This part closes the upper rear of a cleanroom robot's housing. It is the door that fitters open most, with the machine bolted down and only a hex key in hand. Nothing leans on it, but it must be earthed through its mounting.

Measure from the middle of the housing's rear face, at the floor plate's top: x across, z up. The opening is 290 mm wide. On each side a 30 mm sheet flange, backed by a post, forms the seat. The posts have M4 threads at x = ±157 and z = 125, 300 and 475.

At x = ±157, z = 335, two other screws stand proud of the seat on 8 mm washers, and they must stay in when this part is off. A connector panel fills the space up to z = 105. The lid's underside is at z = 506. The housing is 350 mm wide. Yearly need: 150.

A flat plate is enough, since flanges and posts support both long edges. I cut it by laser from 2 mm aluminium 5052, with no bends.

It is 332 mm wide, so it overlaps each flange by 21 mm and leaves 9 mm between the screws' centres and its edge. It runs from z = 105.5 to 505.8: a gap of 0.5 mm to the connector panel, so either comes off alone, and 0.2 mm short of the lid's underside.

Six 4.5 mm holes take M4 screws. Serrated washers under their heads bite through the anodising and earth the plate to the posts.

Two 10 mm holes at z = 335 clear the 8 mm washers of the screws that stay behind, by 1 mm all round. The plate therefore lies flat over them, and they can still be reached from outside. The corners are rounded to 2 mm.

CAD program (CadQuery, mm):

```python
"""Rear cover."""

import cadquery as cq

BOX_H = 528
FLOOR_T = 20
SHEET = 2
REAR_W = 332
PANEL_H = 105
TOP_T, TOP_PLAY = 10, 0.2  # plate under the top cover
TOP_Z = BOX_H - SHEET - TOP_T
FRAME_H = TOP_Z - FLOOR_T
POST_X = 157
REAR_LEVELS = (125, 300, 475)
CLIP_LEVELS = (200, 335)
COVER_OWN_LEVEL, COVER_OWN_D = CLIP_LEVELS[1], 10  # the side cover's own two screws, which the rear cover clears
CLEARANCE = {2.5: 2.9, 3: 3.4, 4: 4.5, 5: 5.5, 6: 6.6}
SIDE_COVER_H = FRAME_H + TOP_T - TOP_PLAY

cover = (
    cq.Workplane("XZ", origin=(0, 0, (PANEL_H + 0.5 + SIDE_COVER_H) / 2))
    .rect(REAR_W, SIDE_COVER_H - PANEL_H - 0.5)
    .extrude(-SHEET)
    .edges("|Y")
    .fillet(2)
    .copyWorkplane(cq.Workplane("XZ"))
    .pushPoints([(x, z) for x in (POST_X, -POST_X) for z in REAR_LEVELS])
    .circle(CLEARANCE[4] / 2)
    .cutBlind(-SHEET)
    .copyWorkplane(cq.Workplane("XZ"))
    .pushPoints([(x, COVER_OWN_LEVEL) for x in (POST_X, -POST_X)])
    .circle(COVER_OWN_D / 2)
    .cutBlind(-SHEET)
)

result = cover
```
